This piece forms the floor and the left long side of a hydraulic oil tank. A second shell forms the right side and the top, and a flat plate closes each end.

- Finished tank, outside: 365 mm wide, 560 mm high, 954 mm between the end plates. The second shell is 3 mm thick; its top rests on this piece's side, and its right side stands outside this piece's floor.
- Datum: lower left front corner. A suction pipe of 48.3 mm enters the left side 872 mm back and 168 mm up.
- A baffle is welded upright to the floor, 215 mm from the left.
- Oil stands 450 mm deep, at up to 70 °C. No leaks, and no dirt traps in the corner.
- 40 a year.

One sheet with a single fold makes both faces, so the long lower corner has no weld that could leak. The inside radius of 17 mm also leaves a corner that wipes clean.

I take 3 mm S235, laser-cut and folded; it welds well to the second shell, which is as thick. Under 450 mm of oil the pressure at the bottom is 3.8 kPa. If that acted over the whole side, the stress would be 0.54 × 0.0038 × 557² / 3² = 71 MPa, so the side needs no ribs.

The side stops at 557 mm, just under the other shell's 3 mm top, and the floor stops at 362 mm, against the inside of its right wall. Both long seams can then be welded from outside.

The suction hole is 48.5 mm, cut in the flat blank, and gives the pipe 0.1 mm all round. It lies well above the fold, in flat sheet.

CAD program (OpenSCAD, mm):

```openscad
// Tank lower half. A long side and the floor, or the other side and the top.

$fn = 96;
eps = 0.01;

BASE = 100;
TUBE = 50;
DECK_T = 3;
DECK = BASE + TUBE + DECK_T;
MOTOR_H = 180;
MOTOR_Z = DECK + MOTOR_H;
TANK = [500, 165, 865, 725];  // 190 litres, filled to four fifths
TANK_Y = [98, 1052];
TANK_T = 3;
TANK_R = 20;
SUCTION_PORT = [970, MOTOR_Z];
SUCTION_STUB = [48.3, 3.2, 70];  // 1.1 m/s at full flow

TANK_W = TANK[2] - TANK[0];
TANK_H = TANK[3] - TANK[1];
TANK_L = TANK_Y[1] - TANK_Y[0];

// A rectangle from the origin with only the corner there rounded.
module round_corner(w, h, r) {
    hull() {
        translate([r, r]) circle(r);
        translate([r, 0]) square([w - r, h]);
        translate([0, r]) square([w, h - r]);
    }
}

// The section of folded sheet t thick, w wide and h high, with the outside radius r.
module fold(w, h, t, r) {
    difference() {
        round_corner(w, h, r);
        translate([t, t]) round_corner(w, h, r - t);
    }
}

difference() {
    translate([0, TANK_L, 0])
        rotate([90, 0, 0])
            linear_extrude(TANK_L)
                fold(TANK_W - TANK_T, TANK_H - TANK_T, TANK_T, TANK_R);

    // suction port
    translate([-eps, SUCTION_PORT[0] - TANK_Y[0], SUCTION_PORT[1] - TANK[1]])
        rotate([0, 90, 0])
            cylinder(d = SUCTION_STUB[0] + 0.2, h = TANK_T + 2 * eps);
}
```
